- Job: keep the enamelled wires off the steel in one slot of a motor core.
- Slot, measured from the motor's axis: round bottom of R0.54 centred at 10.0 mm, and straight flanks that open at 10 degrees to the centre line on each side. The head reaches 13.15 mm, with R0.55 shoulders centred at 12.6 mm and 0.44 mm either side of the centre line.
- The slot's mouth is 1.0 mm wide. Twelve wires of 0.54 mm come in through it after the liner, one at a time.
- A closing strip then slides in under the mouth, inside the liner.
- The core is 22.0 ± 0.2 mm long, with a 0.25 mm insulating ring on each face.
- 15 V between wire and core. The copper peaks near 160 °C.
- Needed: 9,000 a year.

Heat rules here, not voltage, so thin aramid paper will do. I take 0.08 mm. Another 0.05 mm round the slot's 8.6 mm of wall would cost 0.4 mm² of room for copper.

A plain rectangle is cut and folded hot round a blade of the slot's shape. It then holds that shape, with 0.01 mm of play to the steel, while the wires go in.

The legs follow the shoulders round and end 0.49 mm from the centre line. There they cover the tooth tips' inner edges, yet leave about 0.97 mm open for a 0.54 mm wire. They also give the closing strip something to lap.

At 23.3 mm long, the liner stands 0.4 mm out of each insulating ring, and still 0.3 mm on the longest core. The wires therefore bend over paper, not over a steel edge.

The model, in build123d:

```python
"""Slot liner. Lines the slot on +x from tooth tip to tooth tip, and leaves the mouth open for the wire."""

import math
from build123d import *

SLOTS = 18
CORE_L = 22.0  # stacked to height and baked between stops: a sheet more or less holds it to +-0.2
TOOTH_W = 2.4
SLOT_FOOT = 10.0
SLOT_HEAD, SHOULDER_R = 12.6, 0.55  # a square head, with a round shoulder under each tooth tip: how far out their centres lie, and their radius
SLOT_PITCH = 360 / SLOTS
FIBRE_T = 0.25
LINER_T = 0.08
SLOT_PLAY = 0.01
LINER_LAP = 85  # degrees round the slot's shoulder: each leg runs behind the wedge for 0.7 and ends just over the tooth tip's edge
CUFF = 0.4  # liners and wedges stand out of the end insulators by this, and by 0.3 on the longest core
FACE = CORE_L / 2 + FIBRE_T  # from the core's middle to an end insulator's face
LINER_L = 2 * (FACE + CUFF)


def polar(degrees, radius):
    return radius * math.cos(math.radians(degrees)), radius * math.sin(math.radians(degrees))


def slot_half(radius):
    """From a point on a slot's centre line to the flank of the tooth beside it."""
    return radius * math.sin(math.radians(SLOT_PITCH / 2)) - TOOTH_W / 2


def flank(radius, inset, side=1):
    """The foot of that point on the flank, set in from the steel."""
    x, y = polar(FLANK_ANGLE, slot_half(radius) - inset)
    return Vector(radius + x, side * y)


SHOULDER_OFF = (slot_half(SLOT_HEAD) - SHOULDER_R) / math.cos(math.radians(SLOT_PITCH / 2))  # from the slot's centre line to a shoulder's centre
FLANK_ANGLE = 90 + SLOT_PITCH / 2  # where a shoulder runs into the flank


def on_head(degrees, inset, side=1):
    """A point on a shoulder of the slot's head, so far from its crown, set in from the steel."""
    x, y = polar(degrees, SHOULDER_R - inset)
    return Vector(SLOT_HEAD + x, side * (SHOULDER_OFF + y))


outer, inner, rim = SLOT_PLAY, SLOT_PLAY + LINER_T, 90 - LINER_LAP
with BuildPart() as liner:
    with BuildSketch():
        with BuildLine():
            for inset in (outer, inner):
                ThreePointArc(flank(SLOT_FOOT, inset), (SLOT_FOOT - slot_half(SLOT_FOOT) + inset, 0), flank(SLOT_FOOT, inset, -1))
                for side in (1, -1):
                    Line(flank(SLOT_FOOT, inset, side), on_head(FLANK_ANGLE, inset, side))
                    ThreePointArc(on_head(FLANK_ANGLE, inset, side), on_head(45, inset, side), on_head(rim, inset, side))
            for side in (1, -1):
                Line(on_head(rim, outer, side), on_head(rim, inner, side))
        make_face()
    extrude(amount=LINER_L / 2, both=True)

result = liner.part
```
